The left side panel of our instrument has cooling slots 4 mm wide, and mains terminals lie behind them. We need a barrier that stops a wire or screwdriver pushed straight in, yet lets air through.

Datum: x inward from the panel's inner face, z up from the base plate, y rearward from the power supply's rear end. The slots reach from z 20 to 102 and run past the whole area. The supply's terminals lie at y −17 to 0, and the inlet's bare tabs end at y 85.5. The supply's case begins at x 11 and fills the floor as far as y 0. Behind it the base has two M3 threads at x 18.5, y 20 and 60.

Nothing loads the barrier but a light knock. Dry, warm air. 400 a year.

A plain upright sheet does the job if it overlaps everything live. I make it 150 mm long, from y −65 to 85, so it covers the supply's terminals and all but the last 0.5 mm of the inlet's tabs, which insulated connectors must cover. Its top is at z 115, 13 mm above the slots.

It stands at x 6.5 to 8. That leaves 6.5 mm for air behind the slots and 3 mm to the supply's case.

The supply fills the floor in front of y 0, so the foot can't run the full length. It is 60 mm long, from y 10 to 70, bent inward over the two threads in the base, with 3.4 mm holes. The front part of the sheet simply hangs beside the supply.

It is 1.5 mm DC01, laser-cut, with one bend, then zinc plated. Steel keeps its shape if someone pokes it, and won't burn next to mains wiring.

The part in OpenSCAD (millimetres):

```openscad
// Mains guard, drawn where it stands in the instrument: the brief's datum lies at x 1.5, y 385, z 30 here.

$fn = 96;
eps = 0.01;

SHEET = 1.5;
BEND = 2 * SHEET;  // a panel's outer bend radius
BASE_Z = 24;
BASE_T = 6;
FLOOR = BASE_Z + BASE_T;
GUARD_X = 8;
GUARD_Y = [320, 470];
GUARD_TOP = 145;
CLEAR_M3 = 3.4;

GUARD_FEET = [for (y = [405, 445]) [GUARD_X + 12, y]];

low = FLOOR + BEND;
face = GUARD_X + SHEET;

module block(x, y, z) {
    translate([x[0], y[0], z[0]])
        cube([x[1] - x[0], y[1] - y[0], z[1] - z[0]]);
}

module bore(points, z, d, depth) {
    for (p = points)
        translate([p[0], p[1], z - eps])
            cylinder(d = d, h = depth + 2 * eps);
}

// A bend of inner radius t and its leg, on a sheet's lower edge; start and end lie on the face that it turns toward.
module flange(start, end, leg, t = SHEET) {
    step = 360 / $fn;
    translate([start[0], end[1], start[2]])
        rotate([90, 0, 0])
            linear_extrude(end[1] - start[1])
                polygon(concat(
                    [[0, eps]],
                    [for (a = [0:step:90]) [t - t * cos(a), -t * sin(a)]],
                    [[t + leg, -t], [t + leg, -2 * t]],
                    [for (a = [0:step:90]) [t - 2 * t * sin(a), -2 * t * cos(a)]],
                    [[-t, eps]]
                ));
}

difference() {
    union() {
        block([GUARD_X, face], GUARD_Y, [low, GUARD_TOP]);
        flange([face, GUARD_FEET[0][1] - 10, low], [face, GUARD_FEET[1][1] + 10, low], 15);
    }
    bore(GUARD_FEET, FLOOR, CLEAR_M3, SHEET);
}
```
